- Fixed hollow axle on which an outdoor antenna head turns in azimuth. Heights are from its underside.
- Foot: sits 5 mm deep in a 90.06 mm seat, held from below by six M8 screws on radius 36 and one 6 mm dowel. Rain must not pass this joint.
- A 90 mm lip seal runs at 7 to 19.
- Two taper roller bearings, bore 60: the lower cone's back is at 21, the upper's at 76. A loose spacer between the cones, from 43 to 54, is ground to set their preload.
- A gear wheel, bore 55, presses on the upper cone from 76 to 97, with an 8 × 7 × 20 key. An M55 × 2 nut above it, 13 high, clamps everything.
- Encoder ring, bore 50, from 111 to 129.
- A cable sleeve sits on the top at 130: its spigot is 33.5 mm across and 15 deep, with two M3 screws on radius 21.
- Load: 125 N m tilting, 80 N m torque.
- 100 are needed each year.

Seal, bearings, wheel and encoder ring slide on from the top, so the diameters step down: 90, 72, 60, 55 and 50 mm. I turn it from hollow bar in 303 stainless, because the seal runs on the foot and rust there would cut the lip. The bearing seat and the seal's land are ground.

- The bore is 34 mm for the cable sleeve. At the 60 mm seat the bending stress is 125,000 / 19,000 = 7 MPa, so the bore sets the size, not strength.
- The 60 mm seat ends at 75, 1 mm short of the upper cone's back. The wheel therefore clamps the cone and never lands on the spindle's own shoulder.
- The keyway is 4 mm deep and leaves 6.5 mm of wall.
- An O-ring groove lies 3 mm above the underside, inside the base's seat.
- The foot has six M8 threads, 13.5 mm deep, and a blind dowel hole. The top has two M3 threads.

CAD program (build123d, mm):

```python
"""Spindle. It stands upright, with its underside at z = -45: a height in the brief is z + 45."""

import math
from collections import namedtuple
from build123d import *

PITCH = {3: 0.5, 4: 0.7, 5: 0.8, 6: 1, 6.35: 1.27, 8: 1.25, 10: 1.5}  # 6.35 is 1/4-20 UNC
CORE = {3: 2.5, 4: 3.3, 5: 4.2, 6: 5, 6.35: 5.1, 8: 6.8, 10: 8.5}
DRILL_POINT = 140
RUN_OUT = 2.5  # pitches drilled below a blind thread
LEAD = 0.5  # lead-in on spigots, bores and shaft ends
FIT = 0.02  # interference of a press fit, and play of a slip fit
DOWEL_D = 6
DOWEL_DEEP = 9
Tap = namedtuple("Tap", "m depth blind", defaults=[True])
Gland = namedtuple("Gland", "size floor z width")  # O-ring (bore, cord), and its groove: diameter, middle, width
COLUMN_TOP = 602
BASE_H = 63
BASE_SEAT = 5
FLOOR_Z = 705
WHEEL_BORE = 55
WHEEL_Z = 31
WHEEL_TOP = 52
Key = namedtuple("Key", "w h l shaft hub")  # DIN 6885: width, height, length, depth in the shaft and in the hub
KEY = Key(8, 7, 20, 4, 3.3)
WHEEL_KEY_Z = (WHEEL_Z + WHEEL_TOP) / 2 + 0.5
MOUNT_H = 66
RING_BORE = 50
TAPER_BORE = 60
LOWER_CONE_Z = -24
SPINDLE_Z = COLUMN_TOP + BASE_H - BASE_SEAT - FLOOR_Z
SPINDLE_FOOT, SPINDLE_BORE, SPINDLE_TOP = 90, 34, 85
SPINDLE_OUT = [(SPINDLE_FOOT, SPINDLE_Z, -25.5, 1), (72, -25.5, LOWER_CONE_Z), (TAPER_BORE - FIT / 2, LOWER_CONE_Z, WHEEL_Z - 1), (WHEEL_BORE - FIT, WHEEL_Z - 1, MOUNT_H, 1.3), (RING_BORE - FIT, MOUNT_H, SPINDLE_TOP)]
SPINDLE_IN = [(SPINDLE_BORE, SPINDLE_Z, SPINDLE_TOP, 1.5)]
SPINDLE_SCREW_R, SPINDLE_TAP = 36, Tap(8, 13.5)
SPINDLE_RING = Gland((87, 1.5), 87.7, SPINDLE_Z + 3, 2)
SLEEVE_SCREWS = [(0, 21), (0, -21)]
SLEEVE_TAP = Tap(3, 7.5)


def polar(radius, angle):
    return radius * math.cos(math.radians(angle)), radius * math.sin(math.radians(angle))


def ring_of(radius, count, start=0):
    return [polar(radius, start + 360 * k / count) for k in range(count)]


def about(centre, angle, points):
    """Points of a part that stands at centre and is turned by angle."""
    c, s = polar(1, angle)
    return [(centre[0] + c * x - s * y, centre[1] + s * x + c * y) for x, y in points]


def over(points, z):
    """Places on a face that looks up."""
    return [Pos(x, y, z) for x, y in points]


def under(points, z):
    """Places on a face that looks down."""
    return [Pos(x, y, z) * Rot(180, 0, 0) for x, y in points]


def point_of(d):
    """Length of a drill's point."""
    return d / 2 / math.tan(math.radians(DRILL_POINT / 2))


def drilled_depth(tap):
    return round(tap.depth + RUN_OUT * PITCH[tap.m], 1)


class SteppedHole(BasePartObject):
    """A hole from its (diameter, depth) corners, sunk into the face at each place."""

    def __init__(self, *corners):
        points = [(0, 0, 0), *[(d / 2, 0, -depth) for d, depth in corners]] + [(0, 0, -corners[-1][1])] * (corners[-1][0] > 0)
        super().__init__(Solid.revolve(Face(Wire.make_polygon(points)), 360, Axis.Z), mode=Mode.SUBTRACT)


def tapped_hole(tap):
    core, deep = CORE[tap.m], drilled_depth(tap)
    SteppedHole((tap.m, 0), (tap.m, tap.depth), *[(core, tap.depth), (core, deep), (0, deep + point_of(core))] * tap.blind)


def dowel_hole(d):
    core, deep = round(d) - 0.2, DOWEL_DEEP + 0.6
    SteppedHole((d, 0), (d, DOWEL_DEEP), (core, DOWEL_DEEP), (core, deep), (0, deep + point_of(core)))


def contour(steps, inside=False):
    """(radius, z) corners along the steps (diameter, from, to, chamfer) of a turned face; every outer corner has its lead-in."""
    way, points = (-1 if inside else 1), []
    for k, (d, start, end, *own) in enumerate(steps):
        for z, other, into in ((start, k - 1, 1), (end, k + 1, -1)):
            rise = way * (d - steps[other][0]) / 2 if 0 <= other < len(steps) else math.inf
            lead = min(own[0] if own else LEAD, rise)
            points += [(d / 2 - way * lead, z), (d / 2, z + into * lead)][::into] if rise > 0 else [(d / 2, z)]
    return [p for k, p in enumerate(points) if k == 0 or math.dist(p, points[k - 1]) > 1e-6]


def half_section(outside, inside=None):
    core = contour(inside, True) if inside else [(0, outside[0][1]), (0, outside[-1][2])]
    with BuildSketch(Plane.XZ) as section:
        Polygon(*contour(outside), *core[::-1], align=None)
    return section.sketch


def gland_section(gland):
    with BuildSketch(Plane.XZ) as section:
        with Locations((gland.floor / 2, gland.z)):
            Rectangle(gland.size[1], gland.width, align=(Align.MIN, Align.CENTER))
    return section.sketch


def keyseat(key, d, z):
    """A closed keyway in a shaft, on +X."""
    with BuildSketch(Plane.YZ.offset(d / 2 - key.shaft)) as seat:
        with Locations((0, z)):
            SlotOverall(key.l + 0.2, key.w, rotation=90)
    return seat.sketch


SPINDLE_SCREWS, SPINDLE_DOWEL = ring_of(SPINDLE_SCREW_R, 6), polar(SPINDLE_SCREW_R, 90)

with BuildPart() as spindle:
    revolve(half_section(SPINDLE_OUT, SPINDLE_IN))
    revolve(gland_section(SPINDLE_RING), mode=Mode.SUBTRACT)
    extrude(keyseat(KEY, WHEEL_BORE, WHEEL_KEY_Z), amount=KEY.h, mode=Mode.SUBTRACT)
    with Locations(*under(about((0, 0), 90, SPINDLE_SCREWS), SPINDLE_Z)):
        tapped_hole(SPINDLE_TAP)
    with Locations(*under(about((0, 0), 90, [SPINDLE_DOWEL]), SPINDLE_Z)):
        dowel_hole(DOWEL_D - FIT)
    with Locations(*over(about((0, 0), 90, SLEEVE_SCREWS), SPINDLE_TOP)):
        tapped_hole(SLEEVE_TAP)

result = spindle.part
```
